At the front of each track of a washing robot a free wheel turns the belt round. The belt is T10, 64 mm wide, and its end wheels have 31 teeth to DIN 7721. A V-guide runs along the middle of its inside, 10 wide at the root, 6 high, with 40° between its flanks. The wheel is pressed on a knurled metal sleeve of 27.08 mm diameter, as long as the belt is wide, which holds the bearings.

Behind the wheel are four M6 socket screws, on a rectangle of 54 × 39 about its axis, and a key must reach them with the wheel in place. The belt pulls with up to 400 N. The wheel is wet and sunlit, at up to 60 °C. 400 a year are needed.

The wheel must keep its tooth pitch when wet, so I take PBT with 30 % glass, which hardly takes up water, where nylon would swell. 400 a year can carry a mould.

Draft of 0.7° over half the width would taper the teeth by 0.4 mm. They are therefore moulded with stock, then hobbed parallel and turned to 96.8 mm. The bore would taper by 0.8 mm in diameter, ten times its grip of 0.08 mm on the sleeve, so it too is moulded with stock, then bored parallel to 27 mm. A groove with 0.5 mm of room each side takes the guide. It is an undercut in a mould that opens along the axis, so two slides at the parting line must form it.

A solid wheel would sink and warp. This one has a 2.5 mm web in the middle, a 2.2 mm rim under the tooth gaps, a 2.5 mm hub wall and ten ribs on each side, 1.8 mm thick at the web, with rounded roots so that no corner is a notch.

Ten 12.6 mm holes pierce the web on a 66.6 mm circle, the diagonal of the screw pattern. At 36° apart, four of them line up with all four screws at once.

The part in CadQuery (millimetres):

```python
"""Idler wheel."""

import math
import cadquery as cq

LEAD_IN = 0.5
WHEEL_TEETH = 31
TRACK_W = 64
END_WHEEL_D, GAP_MOUTH, GAP_FLOOR, GAP_DEPTH = 96.8, 6, 3.8, 3.05  # DIN 7721 T10 pulley of 31 teeth
LAND_R = END_WHEEL_D / 2 + 0.05
GUIDE_W, GUIDE_H, GUIDE_ANGLE, GUIDE_PLAY = 10, 6, 40, 0.5  # K10 V-guide on the belt's land, inside its cords, and its room in the groove of every wheel
WHEEL_RIBS, RIB_T, WEB_T, RIM_T, DRAFT = 10, 1.8, 2.5, 2.2, 0.7
RIB_DRAFT, RIB_SUNK, RIB_RUN_OUT = 0.6, 1, 1.5  # the ribs lie so far under the wheel's face, and rise to it so far from hub and rim
WEB_ROOT_R, RIB_ROOT_R = 1.3, 1.1  # half the wall, so that no corner is a notch
WHEEL_BORE = 27
HUB_WALL = 2.5
SLIDE_SCREWS = (54, 39)
WEB_HOLE = 12.6
SIDES = (-1, 1)


def outline(corners, radius):
    """A closed sketch through corners (x, y), rounded at all but the topmost."""
    return cq.Sketch().polygon([*corners, corners[0]]).vertices("not >Y").fillet(radius)


def turned(profile):
    """A body of revolution about z from its half section of (diameter, z)."""
    return cq.Workplane("XZ").polyline([(d / 2, z) for d, z in profile]).close().revolve(360, (0, 0, 0), (0, 1, 0))


def around(shape, count, radius=0, start=0):
    """Copies of a shape, turned about z."""
    return cq.Workplane("XY").polarArray(radius, start, 360, count).eachpoint(lambda loc: shape.moved(loc))


def guide_half(depth, play=0):
    """Half the width of the belt's guide, so deep inside its land."""
    return GUIDE_W / 2 + play - depth * math.tan(math.radians(GUIDE_ANGLE / 2))


GROOVE_DEPTH, GROOVE_OVER = GUIDE_H + GUIDE_PLAY, 1


def guide_groove(land):
    """The room of the guide in a wheel on which the belt's land lies at that radius."""
    return turned([(2 * (land - depth), side * guide_half(depth, GUIDE_PLAY)) for side in SIDES for depth in (-GROOVE_OVER, GROOVE_DEPTH)[::side]])


def toothed_rim(height):
    """The T10 teeth of an end wheel, with a gap toward +x."""
    tip = END_WHEEL_D / 2
    root, floor, splay = tip - GAP_DEPTH, GAP_FLOOR / 2, (GAP_MOUTH - GAP_FLOOR) / 2 / GAP_DEPTH
    flank = [(root, floor), (tip + 1, floor + splay * (tip + 1 - root))]
    gap = cq.Workplane("XY").polyline([(x, -y) for x, y in flank] + flank[::-1]).close().extrude(height)
    return cq.Workplane("XY").circle(tip).extrude(height).cut(around(gap.val(), WHEEL_TEETH))


RIM_IN, BAND_IN, BAND_HALF = END_WHEEL_D / 2 - GAP_DEPTH - RIM_T, LAND_R - GROOVE_DEPTH - 2.1, guide_half(GROOVE_DEPTH, GUIDE_PLAY) + 1.5
WEB_HOLE_PCD = math.hypot(*SLIDE_SCREWS)


def wheel_pocket(hub):
    """The room between two ribs, about +x, from the web to past the wheel's face. Its walls have draft, and all its corners are rounded."""
    top, lean = TRACK_W / 2 + 1, math.tan(math.radians(DRAFT))
    hub_wall, rim_wall = [[(radius + way * (TRACK_W / 2 - z) * lean, z) for z in levels] for radius, way, levels in ((hub / 2, 1, (top, WEB_T / 2)), (RIM_IN, -1, (BAND_HALF + 1.2, top)))]
    section = outline([*hub_wall, (BAND_IN - 0.05, WEB_T / 2), (BAND_IN, BAND_HALF), *rim_wall], WEB_ROOT_R)
    pocket = cq.Workplane("YZ").placeSketch(section).revolve(180, (0, 0, 0), (0, -1, 0))
    for side in SIDES:
        flank = (
            cq.Location((0, 0, 0), (0, 0, 1), side * 180 / WHEEL_RIBS)
            * cq.Location((0, -side * RIB_T / 2, 0))
            * cq.Location((0, 0, 0), (1, 0, 0), side * (90 - RIB_DRAFT))
        )
        pocket = pocket.intersect(cq.Workplane(cq.Plane(flank)).rect(200, 200).extrude(200))
    return pocket.faces("<Y or >Y").edges("not >Z").fillet(RIB_ROOT_R)


def end_wheel_half(hub):
    """Half a moulded end wheel, from its middle up: toothed rim with the guide's groove, web, hub and ribs."""
    half, near, far = TRACK_W / 2, hub / 2 + RIB_RUN_OUT, RIM_IN - RIB_RUN_OUT
    crest = outline([(near, half), (near + RIB_SUNK, half - RIB_SUNK), (far - RIB_SUNK, half - RIB_SUNK), (far, half)], RIB_ROOT_R)
    return (
        toothed_rim(half)
        .cut(guide_groove(LAND_R))
        .cut(cq.Workplane("XZ").placeSketch(crest).revolve(360, (0, 0, 0), (0, 1, 0)))
        .cut(around(wheel_pocket(hub).val(), WHEEL_RIBS, start=180 / WHEEL_RIBS))
    )


def wheel_bore(bore):
    """The room of a bore through a wheel, with its two lead-ins."""
    half = TRACK_W / 2
    return turned([(0, -half), (bore + 2 * LEAD_IN, -half), (bore, LEAD_IN - half), (bore, half - LEAD_IN), (bore + 2 * LEAD_IN, half), (0, half)])


def idler_wheel_blank():
    web_hole = cq.Solid.makeCone(WEB_HOLE / 2, WEB_HOLE / 2 + 0.1, WEB_T / 2 + WEB_ROOT_R)
    return (
        end_wheel_half(WHEEL_BORE + 2 * HUB_WALL)
        .cut(around(web_hole, WHEEL_RIBS, WEB_HOLE_PCD / 2, 180 / WHEEL_RIBS))
        .mirror("XY", union=True)
    )


result = idler_wheel_blank().cut(wheel_bore(WHEEL_BORE))
```
